Turns a camera's neck on its foot, driven by a servo from below. One per robot, 30 a year.

- Datum: pan axis, heights above the tank wall.
- Servo horn: top face at 132.5, 16 across, four M2.5 threads on a circle of 10. Up to 2.5 N m.
- Bearings in the foot: two of 20 x 32 x 7, from 136 and from 145, their outer rings held apart by a lip.
- Foot: bore 32 above the bearings, up to 156.5, where water must be stopped. Above that a recess 46.6 across, to height 161.
- The neck stands at 161.5 on a pilot 15.9 across and 1.5 deep. Its M2.5 screws stand at ±4 by ±20.3.
- A 2 mm stop pin must hang from it at radius 20.5.
- Head and neck load it with about 1.1 N m, in any direction.

Between horn and neck lies 29 mm of height, two bearings and a seal, all on one axis. That is a turned part, in 6061, anodised black because its top edge shows.

The shaft is 20 across. A shoulder above the upper bearing and a circlip groove below the lower one hold both rings about the foot's lip, so the spindle can move up or down only by the play of the 1.2 mm clip in its 1.3 mm groove, nominally 0.1 mm. Only the upper seat is a press fit; the lower ring slides on.

Above the shoulder a land of 31.8 fills the foot's bore and carries the O-ring in a groove. The flange, 46 across and 4.5 thick, covers the recess with 0.5 mm beneath it, and takes the neck's threads and the pin's hole.

A 16 mm bore from the top lets the horn's screws go in from above, and centres the neck. It leaves a 4 mm floor for those screws, level with the circlip groove, and 2 mm of wall inside the bearings above. Underneath, a 1 mm recess centres the horn.

The O-ring stops water only round the land. A dry joint between neck and flange lets it into the bore, and from there through the 2.9 mm holes of the horn's screws down to the servo. So the neck is bedded on the flange in neutral-cure silicone sealant, with an unbroken bead round the bore; its screws then draw it down metal on metal. The horn's screws are tightened first, since the neck covers them. Whoever needs them again takes the neck off, cleans both faces and beds it anew.

CAD program (CadQuery, mm):

```python
"""Pan spindle."""

import cadquery as cq

CLEARANCE = {2: 2.4, 2.5: 2.9, 3: 3.4, 4: 4.5, 5: 5.5, 6: 6.6}
LEAD_IN = 0.4
PAN_BEARING = (20, 32, 7)
TABLE_D, TABLE_Z, NECK_Z = 46, 157, 161.5  # the spindle's flange; the neck is bedded on it in sealant, all round the bore
PAN_BEARING_ZS, SPINDLE_Z = (136, 145), 132.5
STOP_R = 20.5
STOP_PIN = (2, 6)
HORN_D = 16
HORN_PCD = 10
EAR_SCREWS = [(x, y) for x in (-4, 4) for y in (-20.3, 20.3)]

METAL_PRESS = 0.012
PAN_SEAL_Z, SPINDLE_FLOOR = 154.4, 4

seat, land, clip = PAN_BEARING[0] / 2, PAN_BEARING[1] / 2 - 0.1, PAN_BEARING_ZS[0]
upper, shoulder, tight = PAN_BEARING_ZS[1], PAN_BEARING_ZS[1] + PAN_BEARING[2], seat + METAL_PRESS / 2

half_section = [
    (0, SPINDLE_Z),
    (HORN_D / 2 + 0.03, SPINDLE_Z),
    (HORN_D / 2 + 0.03, SPINDLE_Z - 1),
    (seat - LEAD_IN, SPINDLE_Z - 1),
    (seat, SPINDLE_Z - 1 + LEAD_IN),
    (seat, clip - 1.3),
    (9.5, clip - 1.3),
    (9.5, clip),
    (seat, clip),
    (seat, upper - 1),
    (tight, upper),
    (tight, shoulder),
    (11.5, shoulder),
    (11.5, shoulder + 0.5),
    (land, shoulder + 0.5),
    (land, PAN_SEAL_Z - 1),
    (14.75, PAN_SEAL_Z - 1),
    (14.75, PAN_SEAL_Z + 1),
    (land, PAN_SEAL_Z + 1),
    (land, TABLE_Z),
    (TABLE_D / 2, TABLE_Z),
    (TABLE_D / 2, NECK_Z - LEAD_IN),
    (TABLE_D / 2 - LEAD_IN, NECK_Z),
    (8 + LEAD_IN, NECK_Z),
    (8, NECK_Z - LEAD_IN),
    (8, SPINDLE_Z + SPINDLE_FLOOR),
    (0, SPINDLE_Z + SPINDLE_FLOOR),
]

floor = cq.Workplane("XY", origin=(0, 0, SPINDLE_Z + SPINDLE_FLOOR))
neck = cq.Workplane("XY", origin=(0, 0, NECK_Z))

spindle = (
    cq.Workplane("XZ")
    .polyline(half_section)
    .close()
    .revolve(360, (0, 0, 0), (0, 1, 0))
    .copyWorkplane(floor)
    .polarArray(HORN_PCD / 2, 45, 360, 4)
    .hole(CLEARANCE[2.5], SPINDLE_FLOOR)
    .copyWorkplane(neck)
    .pushPoints(EAR_SCREWS)
    .hole(2.5, NECK_Z - TABLE_Z)
    .copyWorkplane(neck)
    .pushPoints([(STOP_R, 0)])
    .hole(STOP_PIN[0], NECK_Z - TABLE_Z)
)

result = spindle
```
